Design the iron core that carries the windings of a two-pole capacitor motor for 230 V, 50 Hz. It is pressed on a 28.04 mm tube, and a rotor with a 76.7 mm bore and a 30 mm long core turns around it on the same axis. The main phase has 1,280 turns in series and the auxiliary phase 1,120, both of 0.28 mm enamelled wire, a quarter turn apart. The wire goes in from outside, past a folded film lining 0.3 mm thick that must not be creased sharply. Flux density should stay near 1.5 T or below. The motor runs continuously, and 20,000 cores are needed a year.

The alternating field calls for thin sheet: 60 laminations of 0.5 mm M400-50A, stamped and interlocked to 30 mm. Bore and outside are ground afterwards, since the gap to the rotor is only 0.35 mm at a diameter of 76 mm.

Sixteen slots give each phase two belts of four. The flux per pole is 230 / (4.44 x 50 x 1,280 x 0.906) = 0.9 mWb. Half of it passes each side of the tube, through 11.5 x 30 mm of yoke, at 1.3 T. Peak density in the air gap is 0.9 mWb / (76 x 30 mm) = 0.4 T. Gathered from a 14.9 mm pitch into a 4 mm tooth, it becomes 1.5 T.

The teeth have parallel sides, so the slots widen outward and use the room between them. Each slot has a round foot, which lets the film fold without a crease. Its mouth is 2 mm wide, enough for the wire to enter.

The model, in CadQuery:

```python
"""Stator core."""

from math import cos, radians, sin, tan
import cadquery as cq

STACK = 30
STATOR_D = 76
TUBE_D = 28
SLOTS, TOOTH, SLOT_FOOT, SLOT_TOP, SLOT_MOUTH = 16, 4, 25.5, 35.3, 2
HALF_SLOT = radians(180 / SLOTS)


def slot_turn(crest, inset, end):
    """A U in the stator slot on the x axis, inset from the teeth: its round reaches to x = crest, its legs to x = end."""
    way = 1 if crest > end else -1
    radius = (crest * sin(HALF_SLOT) - TOOTH / 2 - inset) / (1 + way * sin(HALF_SLOT))
    flank = lambda x, side: (x, side * (x * tan(HALF_SLOT) - (TOOTH / 2 + inset) / cos(HALF_SLOT)))
    touch = crest - radius * (way + sin(HALF_SLOT))
    return (
        cq.Workplane("XY")
        .moveTo(*flank(end, -1))
        .lineTo(*flank(touch, -1))
        .threePointArc((crest, 0), flank(touch, 1))
        .lineTo(*flank(end, 1))
    )


stock = 0

slot = (
    slot_turn(SLOT_FOOT, 0, SLOT_TOP)
    .lineTo(SLOT_TOP, SLOT_MOUTH / 2)
    .lineTo(STATOR_D / 2 + 4, SLOT_MOUTH / 2)
    .lineTo(STATOR_D / 2 + 4, -SLOT_MOUTH / 2)
    .lineTo(SLOT_TOP, -SLOT_MOUTH / 2)
    .close()
    .extrude(STACK)
)

core = (
    cq.Workplane("XY")
    .circle(STATOR_D / 2 + stock)
    .circle(TUBE_D / 2 - stock)
    .extrude(STACK)
)
for i in range(SLOTS):
    core = core.cut(slot.rotate((0, 0, 0), (0, 0, 1), i * 360 / SLOTS))

result = core
```
